Ten loose wires cross a robot's wrist joint along its axis, through a motor shaft spinning at up to 3,750 rpm. They need a guard that turns with the joint's output and also drives its encoder ring.

From the rear face of the output flange's web, positive forwards:
1. The web is 3 mm thick with a 12 mm hole; an M12 × 0.75 nut, 2.5 mm thick, lies in front of it.
2. The motor shaft's bore is 14 mm at its narrowest.
3. A ball bearing, 12 × 18 × 4 mm, sits from −85.5 to −81.5 and centres the rear end in the shaft.
4. The magnetic encoder ring, bore 12.06 mm, is bonded on from −92.3 to −85.5.
5. Rubber bushes for a 10 mm bore protect the wires at both ends.
6. The whole goes in and comes out from the rear, bearing and ring with it.
7. 900 a year.

Between wires that want a 10 mm bore and a shaft with a 14 mm one, there are 2 mm a side for wall and running gap. I make the body 13 mm outside: a 1.5 mm wall and 0.5 mm of air.

Both ends step down to 12 mm, and those steps do the locating. The nut draws the front shoulder against the flange's web. The bearing stops against the rear shoulder, and the encoder ring's hub against the bearing. Everything in front of the bearing passes the shaft's 14 mm bore, so the set slides out backwards in one piece.

The front end measures 11.96 mm to slip through the web, and carries the nut's thread. Only about 0.5 mm of wall is left under that thread, which is why I choose stainless steel 304 over aluminium. It is also practically non-magnetic, which suits the ring it carries. The tube is turned, 98.3 mm long, with small chamfers at both ends.

CAD program (CadQuery, mm):

```python
"""Wrist cable tube. z runs forwards along the joint's axis, and the rear face of the flange's web is at z = 59."""

import cadquery as cq

FIT = 0.04
SMALL = dict(front=57.5, gear_length=23.5, stack=8, coil=4, brake_length=14)
TUBE = dict(d=12, body=13, bore=10, nut=2.5)
ENCODER = dict(face=7.8)  # the two rings; their places lie so far behind the brake
NOSE_BEARING = (17, 26, 5)
TUBE_BEARING = (12, 18, 4)
CASE = dict(front=8, shield=11)

# stations along the axis, from the output back
out_face = SMALL["front"] - 7
gear_back = out_face - SMALL["gear_length"]
stack_front = gear_back - CASE["front"] - 1.5 - SMALL["coil"]
coil_back = stack_front - SMALL["stack"] - SMALL["coil"]
shield_back = coil_back - 2 - CASE["shield"]
brake_back = shield_back - SMALL["brake_length"]
tube_bearing = brake_back - 1
tube_seat = out_face + NOSE_BEARING[2] + 3.5
tube_nut = tube_seat + 3
tube_front, tube_back = tube_nut + TUBE["nut"] + 0.5, brake_back - ENCODER["face"]

outer, body, back = TUBE["d"] / 2, TUBE["body"] / 2, tube_bearing + TUBE_BEARING[2]

result = (
    cq.Workplane("XY", origin=(0, 0, tube_back))
    .circle(outer)
    .extrude(back - tube_back)
    .faces(">Z")
    .workplane()
    .circle(body)
    .extrude(tube_seat - back)
    .faces(">Z")
    .workplane()
    .circle(outer - FIT / 2)
    .extrude(tube_front - tube_seat)
    .faces("<Z or >Z")
    .edges()
    .chamfer(0.3)
    .faces(">Z")
    .workplane()
    .hole(TUBE["bore"])
)
```
